This is the outer arm of a quadcopter, between the folding hinge and the motor pod. Measure x from its inner end.

The hinge has a 30.2 mm bore, 31 mm deep, in which the arm is bonded. Two 3 mm dowels enter from below at x = 4.5 and 10.5. The pod has a 30.1 mm clamping bore, 42 mm deep, whose floor is at x = 286. Its M3 lock screws enter level from both sides at x = 250 and 260, and must allow about 0.4 degrees of twist each way for levelling the motor.

The rotor axis is at x = 328 and pulls up with 117 N at worst. A locking sleeve with a 30.5 mm bore slides along the arm by hand. Three wires, 11.2 mm across together, run inside. Outdoor use; 400 a year.

Both neighbours have round bores and a sleeve slides between them, so a plain 30 mm tube, 286 mm long, does the job. The wall is the open choice.

The worst section is where the tube leaves the hinge, at x = 31. The moment there is 117 x 297 = 34.7 N m. With a 1.5 mm wall the section modulus is 912 mm³, which gives 38 MPa, far below the yield of 6061-T6. Stiffness matters more: the rotor rises by about 1.1 mm and tilts by 0.3 degrees, small enough for steady flight.

The tube is sawn from drawn stock, drilled in one jig and anodised. One jig keeps the two sets of holes in line, and they set the motor's angle. The dowel holes are 3.1 mm, through the lower wall only. The lock holes are 3.2 mm through both sides: 0.1 mm of play at a 15 mm radius is the 0.4 degrees asked for.

The part in build123d (millimetres):

```python
"""Arm tube."""

from build123d import *

MOTOR_R = 650
HINGE_R = 288
TUBE_X = 34
TUBE_D = 30
TUBE_WALL = 1.5
TUBE_PINS = (38.5, 44.5)
TUBE_PIN_HOLE = 3.1
POD_FLOOR = -42
LOCK_SCREWS = (-78, -68)
LOCK_HOLE = 3.2
TUBE_L = MOTOR_R + POD_FLOOR - HINGE_R - TUBE_X


def rod(d, start, end):
    start, end = Vector(start), Vector(end)
    return Solid.make_cylinder(d / 2, (end - start).length, Plane(start, z_dir=end - start))


def tube(d, wall, length):
    with BuildPart() as p:
        with BuildSketch():
            Circle(d / 2)
            Circle(d / 2 - wall, mode=Mode.SUBTRACT)
        extrude(amount=length)
    return p.part


with BuildPart() as p:
    add(Plane.YZ * tube(TUBE_D, TUBE_WALL, TUBE_L))
    add([rod(LOCK_HOLE, (TUBE_L + x - POD_FLOOR, -TUBE_D, 0), (TUBE_L + x - POD_FLOOR, TUBE_D, 0)) for x in LOCK_SCREWS], mode=Mode.SUBTRACT)
    add([rod(TUBE_PIN_HOLE, (x - TUBE_X, 0, 0), (x - TUBE_X, 0, -TUBE_D)) for x in TUBE_PINS], mode=Mode.SUBTRACT)

result = p.part
```
